Each strap taps a busbar and feeds two breakers, one in the left and one in the right column, at 63 A each.

Datums: the mid-plane between the columns and the busbar's front face. The busbar has an M5 thread 14 mm to one side. The breakers' terminal mouths are 8 wide, open at 26 mm on both sides and are 14 deep; their clamps act at 33. The conductor's front face must lie 29 mm in front of the busbar. A breaker must slide off sideways with the strap left in place.

Straps follow at 17.8 mm pitch, alternately on opposite lines and turned end for end. Bare metal of opposite lines needs 5.5 mm of air, with play. The longer arm gets a shrink sleeve up to its terminal. The other line's screws stand 6.4 proud of its busbar. 8,000 a year.

With 8,000 a year, a stamping tool pays, so the strap is one piece of 1.5 mm copper, blanked, formed and tinned.

It runs level at the terminals' height and dips 27.5 mm in a U to a foot on the busbar, with a 5.5 mm hole for the screw. The long arm passes 21 mm above the other line's screws.

The body is 12 wide: 18 mm², or 3.5 A/mm² at 63 A. Both ends narrow to pins 4 wide and 12.5 long, which the clamps grip and a breaker can slide off. In the 8 mm mouth a pin has 2 mm to spare on each side. Its 6 mm² runs at 10.5 A/mm², but only for the short way to the clamp.

Two 12 mm bodies at 17.8 pitch are only 5.8 mm apart, too little with play. The long arm therefore tapers to its pin over 8 mm within the sleeve. Its bare end then passes the neighbour's arm at about 9.4 mm.

The model, in build123d:

```python
"""Strap. Feeds a left and a right pole; the origin is midway between the columns, level with the busbars' faces."""

from build123d import *

SHEET = 1.5
CLEAR = {4: 4.5, 5: 5.5, 6: 6.6, 8: 9, 10: 11}  # clearance holes by thread
DEPTH = 125
BACK_Y = DEPTH - SHEET
FRONT_Y = 15
SPACER_LENGTH = 10
STUD_FLANGE = 1.5
PAN_Y = BACK_Y - STUD_FLANGE - SPACER_LENGTH - SHEET
PAD_HEIGHT = 23
NOSE_FROM = 44
RAIL_Y = FRONT_Y + SHEET + 1 + NOSE_FROM  # the face of the rail's lips
CLAMP_Z = 18
BAR_THICK = 5
DROPPER_Y = PAN_Y - PAD_HEIGHT  # back faces of line B
CROSS_Y = DROPPER_Y - BAR_THICK
BUS_Y = CROSS_Y - BAR_THICK
STRAP_WIDTH, STRAP_THICK, STRAP_CORNER = 12, 1.5, 0.8  # 3.5 A/mm2 to a 63 A pole
STRAP_BODY, STRAP_TIP, STRAP_PIN, STRAP_POINT = 51, 4, 12.5, 1.5  # its ends are comb pins 4 x 1.5 x 12.5
STRAP_SCREW_X = 14
STRAP_FOOT = 10.5
STRAP_TAPER = 8  # the long arm narrows to its pin inside the sleeve, away from the other line's bare arms
STRAP_RISE = BUS_Y - BAR_THICK - RAIL_Y + CLAMP_Z
SIDES = (-1, 1)


def folded(line, thick, grow=0, radius=None):
    """The section of a strip folded along its middle line, which has this radius; grow adds a skin to both faces."""
    spots = [Vector(p) for p in line]
    ways = [(b - a).normalized() for a, b in zip(spots, spots[1:])]
    pairs = list(zip(ways[:1] + ways, ways + ways[-1:]))
    half = thick / 2 + grow
    mitres = [Vector(0, 0, 1).cross(a + b) * (half / (1 + a.dot(b))) for a, b in pairs]
    with BuildSketch() as section:
        Polygon(*[p - m for p, m in zip(spots, mitres)], *[p + m for p, m in zip(spots, mitres)][::-1], align=None)
        for spot, mitre, (a, b) in list(zip(spots, mitres, pairs))[1:-1]:
            inward = mitre if a.cross(b).Z > 0 else -mitre
            for side in SIDES:
                fillet(section.vertices().sort_by_distance(spot + inward * side)[0], (radius or 1.5 * thick) - side * half)
    return section.sketch


def strap_line():
    """A strap's middle line from pin to pin; it dips to its foot on the busbar."""
    low, top, end = STRAP_THICK / 2, STRAP_RISE - STRAP_THICK / 2, STRAP_BODY / 2 + STRAP_PIN
    inner, outer = (STRAP_SCREW_X + i * (STRAP_FOOT / 2 + 1.5 * STRAP_THICK) for i in SIDES)
    return [(-end, top), (inner, top), (inner, low), (outer, low), (outer, top), (end, top)]


def strap_outline(start, end):
    """The corners, each with its radius, of a strip along y with a comb pin at both ends; the long arm is at the start."""
    def pin(taper):
        return [(STRAP_TIP / 2, 0, STRAP_POINT), (STRAP_TIP / 2, STRAP_PIN, STRAP_CORNER),
                (STRAP_WIDTH / 2, STRAP_PIN + taper, STRAP_CORNER)]

    right = [(x, start + y, r) for x, y, r in pin(STRAP_TAPER)] + [(x, end - y, r) for x, y, r in reversed(pin(0))]
    return right + [(-x, y, r) for x, y, r in reversed(right)]


def strap_plan():
    """The formed strap, seen from the front."""
    line = strap_line()
    corners = strap_outline(line[0][0], line[-1][0])
    with BuildSketch() as plan:
        Polygon(*[(x, y) for x, y, _ in corners], align=None)
        for x, y, radius in corners:
            fillet(plan.vertices().sort_by_distance((x, y, 0))[0], radius)
    return plan.sketch


with BuildPart() as strap:
    extrude(Plane.YZ * folded(strap_line(), STRAP_THICK), STRAP_WIDTH / 2, both=True)
    extrude(strap_plan(), STRAP_RISE, mode=Mode.INTERSECT)
    with Locations((0, STRAP_SCREW_X)):
        Hole(CLEAR[5] / 2)

result = strap.part
```
